A tracked cleaning robot carries an outer side plate on each flank, parallel to the body's wall. Your part ties the two together. Four stand on each side, so 2,400 a year, and I want one design for all of them.

Measure from the wall's outer face. An M6 stud sticks out 13 mm there. The plate's inner face is at 114, and an M6 screw comes through it and reaches 14 mm further in.

Two of the four also anchor a suspension spring. Its hook, of 2.2 mm wire with a mouth 13.5 wide, sits at 57 and pulls sideways with up to 113 N. It must not wander along the part.

The part is fitted from outside and has to be tightened on its stud before the plate goes on. It lives in spray and dust.

This is a spacer that also works as a beam, so I turn it from 16 mm 6061-T6 bar, 114 long, and powder coat it.

Both ends are tapped M6, 16 deep, which takes the 13 mm stud and the 14 mm screw with some thread to spare. The tap drills end well short of the middle.

A groove 3 wide and 10 in diameter at mid-length holds the hook. The 13.5 mouth passes over it but not over the 16 mm bar, and shoulders 3 high keep the 2.2 wire in place. The groove is the weakest section: 113 N in the middle of 114 mm gives 3.2 N m, or 33 MPa, which is low for this alloy.

Two flats 13 apart and 8 long at the plate end take a spanner. Every post has the groove, so there is only one kind to stock.

CAD program (CadQuery, mm):

```python
"""Post. The upper posts take a spring's hook in their groove.

z = 0 is mid-length, 57 from the wall's outer face; +z points to the plate.
"""

import math
import cadquery as cq

PITCH = {3: 0.5, 4: 0.7, 5: 0.8, 6: 1.0, 8: 1.25, 12: 1.5, 16: 1.5}
EDGE = 0.5  # lead-in chamfer
SPAN = 114
POST_D = 16
POST_FLATS = (13, 8)
HOOK_W = 3
POST_GROOVE = 10


def drill_depth(d, depth):
    """How deep the tap drill's full diameter goes under a blind thread."""
    return depth + 3 * PITCH[d]


def tapped_hole(d, depth):
    """A blind metric thread down -Z, with its tap drill's run-out and point."""
    core, end = (d - PITCH[d]) / 2, drill_depth(d, depth)
    return (
        cq.Workplane("XZ")
        .polyline([
            (0, 0),
            (d / 2, 0),
            (d / 2, -depth),
            (core, -depth),
            (core, -end),
            (0, -end - core * math.tan(math.radians(20))),
        ])
        .close()
        .revolve(360, (0, 0), (0, 1))
    )


def groove(d, z, width):
    """A square groove down to the diameter d, from z on."""
    return cq.Workplane("XY", origin=(0, 0, z)).circle(2 * d).circle(d / 2).extrude(width)


def flats(across, z0, z1):
    """Two flats that face along Y, from z0 to z1."""
    return (
        cq.Workplane("XY", origin=(0, 0, z0))
        .pushPoints([(0, -across), (0, across)])
        .rect(2 * across, across)
        .extrude(z1 - z0)
    )


END_THREAD = 16


def make_bar(d, length, thread, depth=END_THREAD):
    """A round bar about z = 0, tapped at both ends."""
    hole = tapped_hole(thread, depth).translate((0, 0, length / 2))
    return (
        cq.Workplane("XY", origin=(0, 0, -length / 2))
        .circle(d / 2)
        .extrude(length)
        .edges("%CIRCLE")
        .chamfer(EDGE)
        .cut(hole)
        .cut(hole.mirror("XY"))
    )


result = (
    make_bar(POST_D, SPAN, 6)
    .cut(groove(POST_GROOVE, -HOOK_W / 2, HOOK_W))
    .cut(flats(POST_FLATS[0], SPAN / 2 - POST_FLATS[1], SPAN / 2))
)
```
